Light can creep along the top of a dark slide where it passes under the metal cover of a film holder. We need a lining under that cover to stop it. Datum: the cover's underside and its inner edge, x running outward.

The cover is 25.6 mm long. From x = 23.6 outward its underside carries a lead-in ramp, 0.4 mm deep, that guides the slide's tip. The slide is 88.6 mm wide, and the top of its running groove is 0.5 mm below the cover. From below, a sprung felt pushes the slide up with about 6 N, and straight against the lining when the slide is out. Soft pads close the slot's side edges from x = 5.8 to 18.4, their faces 44.0 mm each side of the middle; the lining should press into them a little. The slide mustn't be scratched over years of use. 40,000 a year.

Black felt suits this: it yields to the slide, doesn't scratch it and lets no light along its surface. At 0.5 mm it fills the space between the cover and the top of the slide's groove, so the slide passes without forcing it, and the spring below presses the two together.

The strip is 88.6 mm wide, the same as the slide. That makes it bite 0.3 mm into the pad at each side, which closes the corner where light would otherwise get round.

Lengthwise it is 22.1 mm. It starts 1.5 mm in from the cover's inner edge and ends against the ramp at x = 23.6. The ramp hides all but the last 0.1 mm of the felt's end, so an entering slide doesn't catch it and peel it off. A plain rectangle like this is die-cut from sheet and glued on.

The part in FreeCAD (millimetres):

```python
"""Cover liner. x = 0 is its inner end, 1.5 mm out from the cover's inner edge; z = 0 is its lower face, 0.5 mm below the cover's underside."""

import FreeCAD as App
import Part
from FreeCAD import Vector

LENGTH = 143.4
WINDOW_X1 = 117.8
PLAY = 0.2
SEAT_Z = 5.1
SLIDE_Z = 4.2
GROOVE, SLIDE_SPAN = 0.8, 89  # the height of the slide's grooves, and the width between their floors
GROOVE_Z1 = SLIDE_Z + GROOVE / 2
HEAD_L = LENGTH - WINDOW_X1
TRAP_W = SLIDE_SPAN - 2 * PLAY
RAMP_L = 2
LINER_T, LINER_X = SEAT_Z - GROOVE_Z1, 1.5
LINER_L = HEAD_L - RAMP_L - LINER_X
length = LINER_L
width = TRAP_W
thickness = LINER_T

result = Part.makeBox(length, width, thickness, Vector(0, -width / 2, 0))
Part.show(result)
```
